An indoor trainer's hollow axle passes through two frame plates and is drawn tight from the left. The piece that does this is also the face on which the bicycle's left dropout bears. Depths are from the left plate's outer face, positive into the trainer.

- Plate: 4 mm thick, 22 mm hole. Behind it a sleeve continues the 22 mm bore to 38 mm.
- Axle: begins at 12 mm, threaded M18 x 1 to 31 mm, bore 12.2 mm.
- Dropout face: at -5 mm, flat, at least 22 mm across. Nothing may stand out beyond it.
- A 12 mm through axle must pass.
- Adapters plug in from outside: 14.1 mm across for the first 4.5 mm, then 12.1 mm.
- Tightened to 60 N m from outside; the plate also pushes on it sideways with 2.3 kN.

Yearly need: 10,000.

There are only 5 mm outside the plate, too little for a thread and a spanner grip, so the thread goes inward. A barrel of 21.9 mm reaches 30 mm through the plate into the sleeve and holds M18 x 1 over 18 mm of the axle. The barrel also locates the plate: 2.3 kN on 21.9 x 4 mm is 26 MPa.

60 N m gives about 60/(0.2 x 0.018) = 17 kN. The barrel's wall outside the thread has 122 mm², so it carries 137 MPa. The 36 mm head spreads the force on the plate and domes down to a flat 25 mm face for the dropout.

The drive is inside: a hexagon for a 12 mm key, 7 mm deep, behind a 14.2 mm recess that takes the adapters. Its corners measure 14.1 mm, so the recess clears the key, and its 12.2 mm flats let the through axle pass.

I cold-head it from C10C steel with the hexagon formed in, then turn the barrel and thread. Only the outside of the head is painted, with the barrel, bore and thread masked: a coat of 0.05 mm would take up all of the barrel's 0.1 mm of play in the plate, and clog the thread.

The part in CadQuery (millimetres):

```python
"""Axle nut."""

import math

import cadquery as cq

BREAK = 0.3
SNUG = 0.1
AXLE_BORE = 12.2
NUT_D, NUT_H, NUT_FACE, NUT_LAND = 36, 5, 25, 0.5
SHANK_HOLE = 22
NUT_BARREL = 30
NUT_THREAD = 18
NUT_THREAD_L = 20
NUT_SOCKET, NUT_WEB = 7, 8  # where the hexagon and the web end, under the head
CAP_L = 15
CAP_GRIP = 10
RECESS_D = 14.2
RECESS = CAP_L - CAP_GRIP


def rounds(start, *steps):
    """Revolves a stepped round about Z from start; each step is (diameter, where it ends)."""
    half = cq.Workplane("XZ").moveTo(0, start)
    for d, end in steps:
        half = half.lineTo(d / 2, start).lineTo(d / 2, end)
        start = end
    return half.lineTo(0, start).close().revolve(360, (0, 0, 0), (0, 1, 0))


def socket(key, top, depth):
    corners = key / math.cos(math.pi / 6)
    return cq.Workplane("XY", origin=(0, 0, top)).polygon(6, corners).extrude(-depth)


crown, skirt = (NUT_FACE / 2, -NUT_H), (NUT_D / 2, -NUT_LAND)
head = (
    cq.Workplane("XZ")
    .moveTo(*crown)
    .radiusArc(skirt, -2 * NUT_H)
    .lineTo(NUT_D / 2, 0)
    .lineTo(0, 0)
    .lineTo(0, -NUT_H)
    .close()
    .revolve(360, (0, 0, 0), (0, 1, 0))
)
barrel = (
    cq.Workplane("XY")
    .circle((SHANK_HOLE - SNUG) / 2)
    .extrude(NUT_BARREL)
    .faces(">Z")
    .edges()
    .chamfer(BREAK)
)
bore = rounds(-NUT_H, (RECESS_D, RECESS - NUT_H), (AXLE_BORE, NUT_WEB), (NUT_THREAD - 1, NUT_BARREL - NUT_THREAD_L),
              (NUT_THREAD, NUT_BARREL))

nut = (
    head.union(barrel)
    .cut(bore)
    .cut(socket(AXLE_BORE, NUT_SOCKET, NUT_SOCKET + NUT_H))  # for a 12 mm hex key
)

result = nut
```
